A 16 mm gearmotor lies in a half-round cradle in a robot's hull. Its gearhead is already fixed; this part steadies the can.

- Measured from the motor's axis: the hull's flat seat is 1 mm below it, with two M2.5 threads 12 mm to either side.
- A battery tray rests on top of the part, 10.5 mm above the axis. Two ribs of the tray hang down 2.2 mm, 8.3 mm apart along the motor, with the part between them.
- The can is thin and must not be crushed. Its heat should pass into the hull.
- The robot may fall 9 m onto its face: the 42 g motor then pulls out of the cradle with up to 0.7 kN.
- 400 a year.

The can needs light, certain contact with its cradle, so the bracket must touch the can before it touches the hull. I cut a 16 mm arch in a block 32 mm wide and let the feet end 1.8 mm above the seat. With the screws at 0.1 N m each pulls about 0.1 / (0.2 × 0.0025) = 200 N, which presses the can into the hull without crushing it.

The tray's height leaves 2.5 mm over the can, and its ribs leave room for a bracket 8 mm long. If the can pushes 4 mm either side of the middle, the crown sees 350 × 8 = 2,800 N mm on 8.3 mm³: 336 MPa. Alloy 6061 would yield there; 7075-T6 doesn't.

Both M2.5 heads sink 5 mm, to leave the top flat for the tray. The outline is milled from the side, the holes from above.

The part in CadQuery (millimetres):

```python
"""Motor bracket."""

import cadquery as cq

RIB_TOP = -20.8
MODULE = 0.6
GEAR_TEETH = 44
PINION_TEETH = 22
MOTOR_D = 16
MOTOR_Z = -MODULE * (GEAR_TEETH + PINION_TEETH) / 2
BRACKET_W = 8
BRACKET_L = 32
BRACKET_TOP = -9.3
BRACKET_GAP = 1.8
BRACKET_PITCH, BRACKET_CBORE, BRACKET_CBORE_DEPTH = 24, 5, 5
CLEARANCE = {2: 2.4, 2.5: 2.9, 3: 3.4, 4: 4.5, 5: 5.5}


def bracket():
    """The bracket seen along the motor, whose axis is the origin; its feet stop short of the cradle so that it squeezes."""
    top, foot = BRACKET_TOP - MOTOR_Z, RIB_TOP + BRACKET_GAP - MOTOR_Z
    motor = cq.Workplane("XY").circle(MOTOR_D / 2).extrude(BRACKET_W, both=True)
    return (
        cq.Workplane("XY", origin=(0, (top + foot) / 2, 0))
        .box(BRACKET_L, top - foot, BRACKET_W)
        .edges("|Z and >Y")
        .fillet(1)
        .cut(motor)
        .copyWorkplane(cq.Workplane("ZX", origin=(0, top, 0)))
        .pushPoints([(0, -BRACKET_PITCH / 2), (0, BRACKET_PITCH / 2)])
        .cboreHole(CLEARANCE[2.5], BRACKET_CBORE, BRACKET_CBORE_DEPTH)
    )


result = bracket()
```
